Five times a year we need the plate that closes the back of a small robot's torso and carries its controller. Take the controller's centre as origin, x across and y up. The torso's two side frames have M3 threads at (±54, -21) and (±54, 23). The controller board, 70 x 50 mm, stands behind the plate on M3 posts at (±30, ±20). A protective cover, 120 x 74 mm, goes over it with M3 screws at (±44, ±29). In front, a computer has USB sockets at (±40, 4.5). Their plugs, 8 wide and 16 high, reach past the plate, and one lead loops upward from its plug and runs forward again through the plate, just above it. Controller leads must pass forward above and below the board's middle. The robot may fall on its back.

All the neighbours meet this plate on one plane, so it stays flat: 122 x 74 mm of 2 mm 5052, laser-cut. It bridges the two side frames and stiffens the open rear of the torso.

The frame holes are 3.6 mm for M3, because they must meet threads in two folded parts. The controller and cover positions are 4.2 mm holes for clinched standoffs and nuts, so both can be undone from behind.

Each USB window is 11.5 x 29 mm. It clears the plug by 0.5 mm on the inner side and 3 mm on the outer, and runs on upward for the looping lead. Moving it inward would crowd the controller's posts, whose holes end 3.4 mm away. Two slots, 46 x 9 mm, pass the controller's leads above and below. There is also a 46 x 32 mm opening in the middle.

CAD program (build123d, mm):

```python
"""Back plate. x runs across the torso and y up it, from the controller's middle."""

import math
from types import SimpleNamespace
from build123d import *

T = 2                                   # thickness of the sheet
CLEAR = {2: 2.2, 2.5: 2.7, 3: 3.2}
WIDE = {2.5: 3.1, 3: 3.6}               # screw holes that meet across bends, those in prints, and those of a piece that something else centres
CLINCH_HOLE = 4.2
BACK_SCREWS = [(54, 106), (54, 150)]    # across from the middle, and height in the torso, where the controller's middle is at 127; USB_WINDOW, BACK_Z and PACK count heights so too
USB_WINDOW = (35.5, 47, 122, 151)       # in the back plate; it passes a USB plug and the loop of its lead
CONTROLLER = SimpleNamespace(size=(70, 50), holes=[(x, y) for x in (-30, 30) for y in (-20, 20)], hole=CLEAR[3], standoff=8, z=127,
                             ports={"bus": (0, -11), "usb": (-13, 11), "panel": (12, 11)})
BACK_W, BACK_Z = 122, (90, 164)
PACK = SimpleNamespace(width=120, depth=28, screws=[(y, z) for y in (-44, 44) for z in (98, 156)])
SIDES = {-1: "left", 1: "right"}


def outline(*corners):
    """A closed outline; a corner's third number is its radius."""
    points, marks, edges = [Vector(*c[:2]) for c in corners], [], []
    for k, (corner, p) in enumerate(zip(corners, points)):
        a, b = (points[k - 1] - p).normalized(), (points[(k + 1) % len(points)] - p).normalized()
        r, half = corner[2] if len(corner) > 2 else 0, math.radians(a.get_angle(b)) / 2
        marks.append([p + a * (r / math.tan(half)), p + (a + b).normalized() * (r / math.sin(half) - r), p + b * (r / math.tan(half))] if r else [p])
    for mark, after in zip(marks, marks[1:] + marks[:1]):
        if len(mark) == 3:
            edges.append(Edge.make_three_point_arc(*mark))
        if (after[0] - mark[-1]).length > 1e-6:
            edges.append(Edge.make_line(mark[-1], after[0]))
    return Face(Wire(edges))


def panel(x0, x1, y0, y1, r=0):
    return outline((x0, y0, r), (x1, y0, r), (x1, y1, r), (x0, y1, r))


def holes(points, diameter, mode=Mode.SUBTRACT):
    with Locations(*points):
        Circle(diameter / 2, mode=mode)


def shifted(points, dx, dy):
    return [(x + dx, y + dy) for x, y in points]


z = CONTROLLER.z
with BuildPart() as plate:
    with BuildSketch():
        add(panel(-BACK_W / 2, BACK_W / 2, BACK_Z[0] - z, BACK_Z[1] - z, 4))
        holes([(s * y, h - z) for y, h in BACK_SCREWS for s in SIDES], WIDE[3])
        holes(shifted(PACK.screws, 0, -z) + CONTROLLER.holes, CLINCH_HOLE)
        with GridLocations(0, 58, 1, 2):                                        # ways for the controller's leads
            RectangleRounded(46, 9, 4, mode=Mode.SUBTRACT)
        RectangleRounded(46, 32, 4, mode=Mode.SUBTRACT)
        inner, outer, low, high = USB_WINDOW
        with Locations(*[(s * (inner + outer) / 2, (low + high) / 2 - z) for s in SIDES]):
            RectangleRounded(outer - inner, high - low, 2, mode=Mode.SUBTRACT)
    extrude(amount=T)

result = plate.part
```
